On the deck of a quadcopter a flight controller board lies above a small 5 V regulator. One tray holds both. Datum: tray centre on the deck, x forward, y left.

- Deck bolts: M3 at (19.5, 8.5) and (-19.5, -8.5).
- Regulator: 48 x 26 x 1.6 mm, with holes at the same two places and sockets 6.1 mm high on top. It needs cooling air; the deck is open below it over 28 x 44 mm.
- Controller: 78 x 42 x 1.6 mm, holes on 67 x 31 mm. It sits in soft bushes with 1.7 mm flanges, held by 2.9 x 13 tapping screws, and must float without touching anything.
- The supply lead comes from the rear. The regulator's outlet lead leaves on the left, where a USB plug also enters at x = 18.
- Room: x from -44 to +43, and 40 mm of height.
- Controller with plugs: under 30 g, in landings of 10 g. One a year.

Two boards at two heights, open sides and a single piece a year suit filament printing. PETG is tough enough for screws that cut their own thread, and the load is only 3 N.

The tray is 84 x 48 x 19 mm, with 1.3 mm walls. Two bosses 5 mm high carry the regulator, so the deck bolts hold tray and board at once. Four bosses 15 mm high carry the controller. With the bushes its underside lies at 16.7 mm, 4 mm above the regulator's sockets. Their 2.3 mm pilot holes are 10 mm deep; the screws enter 8.

Inside, 1.7 mm is free all round the controller, so it can move on its bushes. The wall ends 0.7 mm above the board and guards its edge.

A 26 x 36 mm opening in the floor lets air up to the regulator. The rear wall is open over 20 mm for the supply lead, the left one over 16 mm for the USB plug and, beneath it, the outlet lead. Printed on its floor, the tray needs no supports.

CAD program (CadQuery, mm):

```python
"""Autopilot tray."""

import cadquery as cq

M3_CLEAR = 3.2
REGULATOR_HOLE = (19.5, 8.5)
TRAY = (84, 48, 19)
TRAY_WALL, TRAY_FLOOR, TRAY_BOSS_D, TRAY_VENT = 1.3, 1.2, 7, (26, 36)
TRAY_LOW_BOSS, TRAY_HIGH_BOSS, TRAY_PILOT = 5, 15, 2.3
AUTOPILOT_HOLES = (67, 31)
AUTOPILOT_USB_X, TRAY_NOTCH_W = 18, 16  # on the left side
UP = (True, True, False)
SIDES = (-1, 1)
CORNERS = [(1, -1), (-1, -1), (-1, 1), (1, 1)]


def grid(length, width, x=0):
    """The four corners of a hole pattern."""
    return [(x + sx * length / 2, sy * width / 2) for sx, sy in CORNERS]


REGULATOR_HOLES = [(side * REGULATOR_HOLE[0], side * REGULATOR_HOLE[1]) for side in SIDES]

length, width, height = TRAY
tray = (
    cq.Workplane("XY")
    .box(length, width, height, centered=UP)
    .edges("|Z")
    .fillet(3)
    .faces("<Z")
    .edges()
    .chamfer(0.4)
)
pocket = (
    cq.Workplane("XY", origin=(0, 0, TRAY_FLOOR))
    .box(length - 2 * TRAY_WALL, width - 2 * TRAY_WALL, height, centered=UP)
    .edges("|Z")
    .fillet(3 - TRAY_WALL)
)
# way in for the supply lead and for air
supply_notch = cq.Workplane("XY", origin=(-length / 2, 0, TRAY_LOW_BOSS)).box(
    3 * TRAY_WALL, 20, height, centered=UP
)
# room for a USB plug, and below it the way out for the 5 V lead
usb_notch = cq.Workplane("XY", origin=(AUTOPILOT_USB_X, width / 2, TRAY_LOW_BOSS)).box(
    TRAY_NOTCH_W, 3 * TRAY_WALL, height, centered=UP
)
# air for the regulator, through the deck
vent = cq.Workplane("XY").box(*TRAY_VENT, TRAY_FLOOR, centered=UP).edges("|Z").fillet(6)
tray = tray.cut(pocket).cut(supply_notch).cut(usb_notch).cut(vent)

tray = (
    tray.copyWorkplane(cq.Workplane("XY"))
    .pushPoints(REGULATOR_HOLES)
    .circle(TRAY_BOSS_D / 2)
    .extrude(TRAY_LOW_BOSS)
    .copyWorkplane(cq.Workplane("XY", origin=(0, 0, TRAY_LOW_BOSS)))
    .pushPoints(REGULATOR_HOLES)
    .hole(M3_CLEAR + 0.2)
)
tray = (
    tray.copyWorkplane(cq.Workplane("XY"))
    .pushPoints(grid(*AUTOPILOT_HOLES))
    .circle(TRAY_BOSS_D / 2)
    .extrude(TRAY_HIGH_BOSS)
    .copyWorkplane(cq.Workplane("XY", origin=(0, 0, TRAY_HIGH_BOSS)))
    .pushPoints(grid(*AUTOPILOT_HOLES))
    .hole(TRAY_PILOT, 10)
)

result = tray
```
